We need the right half of the cover over a lobby robot's drive base, 60 a year, painted and exposed to shoes and bags. It comes off whenever the battery is changed, while the robot's column stays standing. Measured from the floor, the centre plane and the axle line, it sits on a step at 123 mm and meets the skirt at 252 mm, where the skirt is 203 mm from the centre. A 200 mm wheel inside reaches 200 mm out and 201 mm up. Two brackets with M4 threads touch the cover's inside 204 mm out, 140 mm up and 118 mm ahead of and behind the axle. The column is 200 mm wide and runs from 30 mm ahead to 110 mm behind. A laser scanner 160 mm ahead looks out level between 220 and 252 mm.

Since the column stays, the cover has to leave sideways. It is therefore parted along the robot's centre plane, and the column's opening becomes a notch that is open at this seam. The notch leaves 10 mm beside the column.

At 60 a year a vacuum-formed ABS shell with a 4 mm wall needs only a simple mould. The sides have 1.5° of draft and the steps rounded top edges, so the shell releases. Edges and notch are then routed.

The lower step ends at 213 mm, 7 mm below the scanner's head. The upper step starts only about 44 mm ahead of the axle, which leaves the view open to the front and sides. Beside the wheel's top the inside is still about 2.5 mm clear of the tyre. Two countersunk M4 screws in the flat side hold the half, so it comes off quickly. A 0.3 mm setback at the seam keeps the painted edges apart.

CAD program (FreeCAD, mm):

```python
"""Right plinth. z counts from the floor and x from the centre plane, the right side being -x; -y is ahead, and the axle lies at y = -25."""

import math
import FreeCAD as App
import Part
from FreeCAD import Vector

AXLE_Y = -25
COLUMN_Y = 15  # column, shoulders and neck
CLEAR = {3: 3.4, 4: 4.5, 5: 5.5, 6: 6.6, 8: 9, 10: 10.5}
SINK = {3: 6.72, 4: 8.96, 5: 11.2}  # ISO 10642 heads
PLINTH_SCREWS_Y = (-143, 93)
PLINTH_SCREW_Z = 140
POST = 30
POST_GRID = (170, 110)
POST_X, POST_FACE = POST_GRID[0] / 2, (POST_GRID[1] + POST) / 2
SHELL, DRAFT, SEAM = 4, 1.5, 0.3  # wall as formed, from sheet of 5 to 8; draft, by which all sides lean inward going up; half the gap between two shells
STEP_Z, DECK_Z, SLOT_Z = 123, 213, 252
PLINTH_PLAN, PLINTH_EDGE = (209, 266, 36, 42, 266, 24, 42), 8
RISER_PLAN, RISER_EDGE = (202, 44, 0.5, 9, 258, 22, 36), 8


def sin(a):
    return math.sin(math.radians(a))


def cos(a):
    return math.cos(math.radians(a))


def tan(a):
    return math.tan(math.radians(a))


def sunk_hole(spot, normal, size, depth):
    """Countersunk clearance hole."""
    mouth = SINK[size] / 2 + 1  # the 90 degree cone starts 1 outside the face
    hole = Part.makeCylinder(CLEAR[size] / 2, depth, spot, -normal)
    return hole.fuse(Part.makeCone(mouth, 0, mouth, spot + normal, -normal))


def face_radius(half, bulge):
    return (half ** 2 + bulge ** 2) / (2 * bulge)


def nose(half, reach, bulge, corner, way):
    """The edges of one end of a plan: round corners, and a bulged face toward way * y."""
    big = face_radius(half, bulge)
    start = half - corner
    hub = Vector(start, reach - big + math.sqrt((big - corner) ** 2 - start ** 2), 0)
    out, side = (hub - Vector(0, reach - big, 0)).normalize(), Vector(1, 0, 0)
    spots = [hub + side * corner, hub + (side + out).normalize() * corner, hub + out * corner]
    p, q = [[Vector(-way * s * t.x, way * t.y, 0) for t in spots] for s in (-1, 1)]
    return [Part.Arc(p[0], p[1], p[2]).toShape(),
            Part.Arc(p[2], Vector(0, way * reach, 0), q[2]).toShape(),
            Part.Arc(q[2], q[1], q[0]).toShape()]


def shrunk(half, reach, bulge, corner, inset):
    """The sizes of a nose that lies inside another by the same gap all round."""
    big = face_radius(half, bulge) - inset
    return half - inset, reach - inset, big - math.sqrt(big ** 2 - (half - inset) ** 2), corner - inset


def plan(z, sizes, inset=0.0):
    """A whole plan at height z, about the axle."""
    front, back = nose(*shrunk(*sizes[:4], inset), -1), nose(*shrunk(sizes[0], *sizes[4:], inset), 1)
    left = Part.LineSegment(front[-1].Vertexes[-1].Point, back[0].Vertexes[0].Point).toShape()
    right = Part.LineSegment(back[-1].Vertexes[-1].Point, front[0].Vertexes[0].Point).toShape()
    return Part.Wire([*front, left, *back, right]).translated(Vector(0, AXLE_Y, z))


def drafted(sizes, low, high, edge, inset):
    """A step of the base: its plan holds at low, and its top edge is rounded."""
    top = high - inset
    step = Part.makeLoft([plan(z, sizes, inset + (z - low) * tan(DRAFT)) for z in (low - 12, top)], True, True)
    return step.makeFillet(edge - inset, [e for e in step.Edges if e.CenterOfMass.z > top - 0.1])


def plinth_skin(inset):
    lower = drafted(PLINTH_PLAN, STEP_Z - 20, DECK_Z, PLINTH_EDGE, inset)
    riser = drafted((*RISER_PLAN[:3], RISER_PLAN[3] + 3, *RISER_PLAN[4:]), DECK_Z - 10, SLOT_Z, RISER_EDGE - 1, inset)
    return lower.fuse(riser).removeSplitter()


def column_opening():
    width, length = 2 * POST_X + POST + 20, 2 * POST_FACE + 32
    opening = Part.makeBox(width, length, 11, Vector(-width / 2, COLUMN_Y + 14 - length / 2, SLOT_Z - 10))
    return opening.makeFillet(5, [e for e in opening.Edges if e.BoundBox.ZLength > 1])


def plinth_screws():
    """Holes in the flat side of the plinth."""
    x = PLINTH_PLAN[0] - (PLINTH_SCREW_Z - STEP_Z + 20) * tan(DRAFT)
    normal = Vector(cos(DRAFT), 0, sin(DRAFT))
    return [sunk_hole(Vector(x, y, PLINTH_SCREW_Z), normal, 4, SHELL + 1) for y in PLINTH_SCREWS_Y]


def make_left_plinth():
    """Comes off sideways after two screws, for the battery. Its seam runs on over the top of the lower step."""
    plinth = plinth_skin(0)
    plinth = plinth.common(Part.makeBox(999, 1998, 999, Vector(SEAM, -999, STEP_Z + SEAM)))
    plinth = plinth.cut(plinth_skin(SHELL))
    plinth = plinth.cut(column_opening())
    for hole in plinth_screws():
        plinth = plinth.cut(hole)
    return plinth.removeSplitter()


result = make_left_plinth().mirror(Vector(0, 0, 0), Vector(1, 0, 0))
Part.show(result)
```
